We need the fixed anchor for the links that raise a scrubbing robot's brush deck. Measure from the floor under the robot's middle: x right, y aft, z up.

It stands on a 4 mm nose plate whose top is at z 104, and reaches the roof plate's underside at z 278. The nose plate has slots of 4.3 × 20.3 mm at x ±40, y −270. Two level shafts of 10 mm turn in it, at y −267.25, z 144 and y −302.25, z 192, in flanged bushes of 12 mm outside diameter with 1 mm flanges. The links run outside, their inner faces at x ±43.5.

Castor screw heads, 13 mm across and 8 high, stand on the nose plate at x ±30.75, y −286.25 and −337.75. They must stay clear.

Two parts move close to the post above the shafts. A web joins the upper link's arms behind it; with the deck raised, the web's front edge is at y −270.5, z 213 to 216. When the bumper is pushed in, a lamp board 252 mm wide comes back to y −305.4, at z 211 to 233. Both must pass freely.

If the deck snags, the lower shaft takes about 1,900 N along y and the upper one 1,350 N the other way. Damp surroundings. 1,500 a year.

Two shafts need two aligned cheeks, so the post is a U of 4 mm S235, laser cut and bent. Separate cheeks would have to be lined up in the weld jig. Here each pair of 12 mm bush seats is reamed in one pass.

The cheeks' outer faces are at x ±42. With the 1 mm bush flanges that leaves 0.5 mm to each link. Their inner faces at ±38 pass the castor screw heads, which reach 37.25. The web stands at y −322 to −318, between the two rows of heads.

A snag puts 1,900 / 2 = 950 N on each lower seat. Over 12 × 4 mm that is 20 MPa, so the sheet is ample.

Tenons on both cheeks drop into the nose plate, and the cheeks' upper ends meet the roof. Welded at both, the post ties the two plates together. The web ends at z 205, just above the upper shaft and 6 mm below the lamp board. Above it the cheeks keep to y −302.25 to −275.25, which leaves 3 mm to the lamp board and 4.7 mm to the upper link's web. Powder coating keeps off rust.

The model, in CadQuery:

```python
"""Link post. An upright U between nose plate and top plate, with the seats of both link shafts."""

import math
import cadquery as cq

BEND_R = {1.5: 1.5, 2: 2, 3: 4, 4: 5}  # inside radius by sheet thickness
CHASSIS_TOP = 282
PLATE = 4
FLOOR_Z = 100
FLOOR_TOP = FLOOR_Z + PLATE
ROOF_Z = CHASSIS_TOP - PLATE
TENON_W = 20
TENON_L = 3.5
POST_TENON = -270
POST_FRONT = -322
SHAFT_D = 10
CHEEK_X = 42
BRUSH_Y = -118
LINK_L = 150
LINK_RISE = 15
LINK_ANGLE = math.degrees(math.asin(LINK_RISE / LINK_L))
CARRIER_PINS = [(BRUSH_Y, 159), (BRUSH_Y - 35, 207)]
LINK_PINS = [(y - LINK_L * math.cos(math.radians(LINK_ANGLE)), z - LINK_RISE) for y, z in CARRIER_PINS]


def upright(width, front, back, bend):
    """A block from floor to roof with its two front corners rounded."""
    return (
        cq.Workplane("XY", origin=(0, front, FLOOR_TOP))
        .box(width, back - front, ROOF_Z - FLOOR_TOP, centered=(True, False, False))
        .edges("|Z and <Y")
        .fillet(bend)
    )


(low_y, low_z), (high_y, high_z) = LINK_PINS

# The bent sheet
post = upright(2 * CHEEK_X, POST_FRONT, low_y + 20, BEND_R[PLATE] + PLATE).cut(
    upright(2 * (CHEEK_X - PLATE), POST_FRONT + PLATE, low_y + 30, BEND_R[PLATE])
)

# Its side view
side = (
    cq.Workplane("YZ", origin=(-50, 0, 0))
    .polyline([
        (POST_FRONT - 5, FLOOR_TOP),
        (low_y + 14, FLOOR_TOP),
        (low_y + 14, low_z + 16),
        (low_y - 8, high_z),
        (low_y - 8, ROOF_Z),
        (high_y, ROOF_Z),
        (high_y, high_z + 13),
        (POST_FRONT - 5, high_z + 13),
    ])
    .close()
    .extrude(100)
)
for y, z, radius in [(low_y + 14, low_z + 16, 10), (low_y - 8, high_z, 20), (high_y, high_z + 13, 3)]:
    side = side.edges("|X").edges(cq.selectors.NearestToPointSelector((0, y, z))).fillet(radius)
post = post.intersect(side)

# Tenons into the nose plate
tenons = (
    cq.Workplane("XY", origin=(0, POST_TENON, FLOOR_TOP))
    .pushPoints([(-CHEEK_X + PLATE / 2, 0), (CHEEK_X - PLATE / 2, 0)])
    .box(PLATE, TENON_W, 2 * TENON_L)
)
post = post.union(tenons)

# Seats of the link shafts
seats = cq.Workplane("YZ").pushPoints(LINK_PINS).circle((SHAFT_D + 2) / 2).extrude(CHEEK_X, both=True)
post = post.cut(seats)

result = post
```
